- Closes the front of a spray gun's air valve and guides the valve stem where it leaves the body towards the trigger.
- Datum: a step in the body's bore, facing rearwards.
- In front of the datum: an M12 x 1 tapped hole, 16.5 mm long and open at the front. Behind it: a 13 mm bore, through which the part is fitted and tightened from the rear.
- A 6 mm air passage crosses that bore; its nearest edge is 5 mm behind the datum and must stay open.
- Stem: brass, 5.85 mm in diameter, sliding 5 mm at every pull.
- Air at up to 8 bar stands behind the part, open air in front. Neither the stem nor the thread may leak.
- Thinner can run along the stem from the front.
- Needed: 8,000 a year.

Air pushes the gland forwards with about 0.8 × 100 = 80 N, so I give it a head that lands on the step: pressure then seats it instead of loading the thread. The head is 12.7 mm across, to pass the 13 mm bore, and 3 mm thick, which leaves 2 mm to the air passage.

It is turned from brass C360, with a 16 mm M12 x 1 shank. A relief under the head lets the head seat fully, and sealant closes the thread. The 6 mm bore guides the stem with 0.15 mm of play.

A groove near the front, 2.1 mm wide and 8.4 mm across, holds a 1.5 mm O-ring with about 15 % squeeze. The ring is FFKM because of the thinner. A 6 mm hex socket, 5 mm deep, takes a long key from behind and needs no room outside the head.

CAD program (FreeCAD, mm):

```python
"""Valve gland."""

import math

import FreeCAD as App
import Part
from FreeCAD import Vector

KEY_PLAY = 0.1
GROOVE_W = 2.1
GROOVE_DEPTH = 1.2
SEAT_BORE = 13
STEM_D = 6
GLAND_THREAD, GLAND_KEY, GLAND_HEAD, GLAND_SOCKET = (12, 1, -16, 0), 6, 3, 5  # thread: d, pitch, start (the tip), end
GLAND_GROOVE = -13.5


def half(*corners):
    """The half section of a round piece from (diameter, z) corners."""
    points = [Vector(d / 2, 0, z) for d, z in corners]
    return Part.Face(Part.makePolygon(points + points[:1]))


def male(thread):
    """Corners of a male thread: chamfer, crest, and the relief at its shoulder."""
    d, pitch, start, end = thread
    way, root, relief = (1 if end > start else -1), round(d - 1.4 * pitch, 1), max(round(1.5 * pitch, 1), 1.5)
    return [(root, start), (d, start + way * (d - root) / 2), (d, end - way * relief), (root, end - way * relief), (root, end)]


def groove(d, root, z):
    """Corners of an O-ring groove that begins at z."""
    return [(d, z), (root, z), (root, z + GROOVE_W), (d, z + GROOVE_W)]


def hexagon(across, z):
    r = across / 2 / math.cos(math.pi / 6)
    points = [Vector(r * math.cos(i * math.pi / 3), r * math.sin(i * math.pi / 3), z) for i in range(6)]
    return Part.Face(Part.makePolygon(points + points[:1]))


front, head = GLAND_THREAD[2], SEAT_BORE - 0.3
gland = half(
    (STEM_D, GLAND_HEAD), (head, GLAND_HEAD), (head, 0), *male(GLAND_THREAD)[::-1], (STEM_D, front),
    *groove(STEM_D, STEM_D + 2 * GROOVE_DEPTH, GLAND_GROOVE),
).revolve(Vector(0, 0, 0), Vector(0, 0, 1), 360)
gland = gland.cut(hexagon(GLAND_KEY + KEY_PLAY, GLAND_HEAD).extrude(Vector(0, 0, -GLAND_SOCKET)))

result = gland
Part.show(result)
```
